A steel finger, 8 mm thick, swings through 90 degrees between two cheeks of an aluminium block and drags totes. Design its pivot; 800 a year. From the motor's face, the inner cheek runs from 0 to 14 mm and the outer one from 22.4 to 32.4 mm. The block is 16 mm thick across the axis and the finger's hub 20 mm wide; both will be reamed to suit. The motor's shaft, 5.96 mm across, comes through the middle to 31.4 mm and has a flat at 18.2 mm. There an M4 set screw in the finger must reach it. A tote that snags on one finger pulls 233 N parallel to the axis, up to 80 mm from it. The motor's bearings mustn't feel this. No lubrication.

The pull tries to tilt the finger with 233 N x 80 mm = 18.6 N m. The pivot must take this in both cheeks, so I make it a sleeve round the motor's shaft that runs through finger and block. The cheeks' middles are 20.4 mm apart, which gives 910 N in each.

At 10 mm outside diameter the shorter cheek sees about 10 MPa, and the block keeps 3 mm of metal on either side. Phosphor bronze runs dry in the aluminium at this slow swing. The bore is 6 mm, which leaves a 2 mm wall and keeps the tilt off the shaft.

The sleeve is 32 mm long, 0.2 mm short of the block at each end. A 4.1 mm hole through one wall lets the set screw reach the shaft's flat, so finger, sleeve and shaft turn together. The sleeve doesn't stop the 233 N along the axis: the finger has 0.2 mm to go before it meets a cheek, and a screw tightened on the flat would pull the shaft along and load the motor's bearings. So the screw mustn't clamp. Run it down to the flat, back it off a tenth of a turn (0.07 mm) and secure it with thread locker. The shaft can then slide and the cheek takes the thrust, at the price of about 3 degrees of play each way. It is turned from bar and cross-drilled.

The part in CadQuery (millimetres):

```python
"""Trunnion. Carries the finger in both cheeks, so that the motor's shaft passes only torque. The set screw goes through it."""

import cadquery as cq

LEAD_IN = 0.5
FINGER_T = 8
FINGER_PIN = 6
TRUNNION_D = 10
FINGER_GAP = FINGER_T / 2 + 0.2
INNER_CHEEK, OUTER_CHEEK = FINGER_GAP + 14, FINGER_GAP + 10

d, z0, z1 = TRUNNION_D - 0.05, 0.2, INNER_CHEEK + OUTER_CHEEK - 0.2

set_screw = cq.Workplane("YZ", origin=(0, 0, INNER_CHEEK)).circle(4.1 / 2).extrude(d)

result = (
    cq.Workplane("XY", origin=(0, 0, z0))
    .circle(d / 2)
    .extrude(z1 - z0)
    .edges("%CIRCLE")
    .chamfer(LEAD_IN)
    .faces(">Z")
    .workplane()
    .hole(FINGER_PIN)
    .cut(set_screw)
)
```
